- Reaches over a press die and carries four fingers with suction cups; two per manipulator, 120 a year.
- Datum: the rear edge of the saddle that holds it.
- Saddle: a groove 40.2 wide and 18 deep, open below, 64 mm long. A flat plate closes it and clamps the arm.
- Fingers: on top, at 209, 235, 270 and 287 mm, alternately near the right and left edge. Setters shift and turn them for each new blank.
- Air distributor: below, at 229 mm, also movable.
- The blank lies 22 mm under the arm.
- Load: 2 kg at 289 mm; in a jam, 939 N sideways at the same place.
- Oily hands and oil mist.

Fingers that shift with every blank call for slots along the arm, so a slotted aluminium profile does the job without machining. The 20 × 40 mm size has two slots above and two below, which suits fingers near both edges.

Lying flat, it fits the 40.2 mm groove, and its 20 mm height stands 2 mm out of the 18 mm depth, so the plate really clamps it.

The jam acts 225 mm beyond the saddle: 939 × 0.225 = 211 N m. The slotted section has a modulus of about 2,400 mm³ that way, which gives 88 MPa, within 6063-T6. A blank bends the arm downward by about 0.1 mm.

It is sawn to 306 mm, which leaves 5 mm behind the saddle and 14 mm beyond the last finger's screw. The cut ends are broken 0.3 mm, and the arm is anodised against wear from shifting fingers.

The model, in FreeCAD:

```python
"""Gripper arm. Its z runs to the front from its rear end, 5 mm behind the saddle's rear edge, and its y points up.

ARM_REAR and ARM_FRONT count from the middle of the manipulator's column, where the saddle's rear edge is at -71; only their difference matters here.
"""

import FreeCAD as App
import Part
from FreeCAD import Vector

ARM_W, ARM_H, ARM_REAR, ARM_FRONT, ARM_GROOVE_X, ARM_LIP = 40, 20, -66, -372, 10, 1.8
EDGE_BREAK = 0.3  # on the cut edges that a hand meets
SIDES = (-1, 1)


def pair(dx, y):
    return [(-dx, y), (dx, y)]


def mirrored(half):
    return [(-x, z) for x, z in reversed(half)] + half


def prism(points, length):
    corners = [Vector(x, y, 0) for x, y in points]
    return Part.Face(Part.makePolygon(corners + corners[:1])).extrude(Vector(0, 0, length))


def rims(part):
    """The edges of the arm's two sawn ends."""
    faces = sorted(part.Faces, key=lambda face: face.CenterOfMass.z)
    return [edge for k in (0, -1) for edge in faces[k].Edges]


def arm_section(length):
    """Aluminium profile 20 x 40, slot 6."""
    groove = prism(mirrored([(2.6, -6.5), (5.5, -3.6), (5.5, -ARM_LIP), (3.1, -ARM_LIP), (3.1, 0)]), length)
    bar = Part.makeBox(ARM_W, ARM_H, length, Vector(-ARM_W / 2, -ARM_H / 2, 0))
    bar = bar.makeFillet(1.5, [edge for edge in bar.Edges if edge.BoundBox.ZLength > length / 2])
    mouths = [(x, s * ARM_H / 2, 90 - s * 90) for x in (-ARM_GROOVE_X, ARM_GROOVE_X) for s in SIDES]
    mouths += [(s * ARM_W / 2, 0, -s * 90) for s in SIDES]
    cuts = []
    for x, y, angle in mouths:
        place = App.Placement(Vector(x, y, 0), App.Rotation(Vector(0, 0, 1), angle))
        cuts.append(groove.transformed(place.toMatrix()))
    for x, y in pair(ARM_GROOVE_X, 0):
        cuts.append(Part.makeCylinder(2.1, length, Vector(x, y, 0)))
    cuts.append(prism(mirrored([(2.8, -8.2), (2.8, -5.4), (5.4, -2.8), (5.4, 2.8), (2.8, 5.4), (2.8, 8.2)]), length))
    return bar.cut(cuts).Solids[0]


arm = arm_section(ARM_REAR - ARM_FRONT)
arm = arm.makeChamfer(EDGE_BREAK, rims(arm))

result = arm
Part.show(result)
```
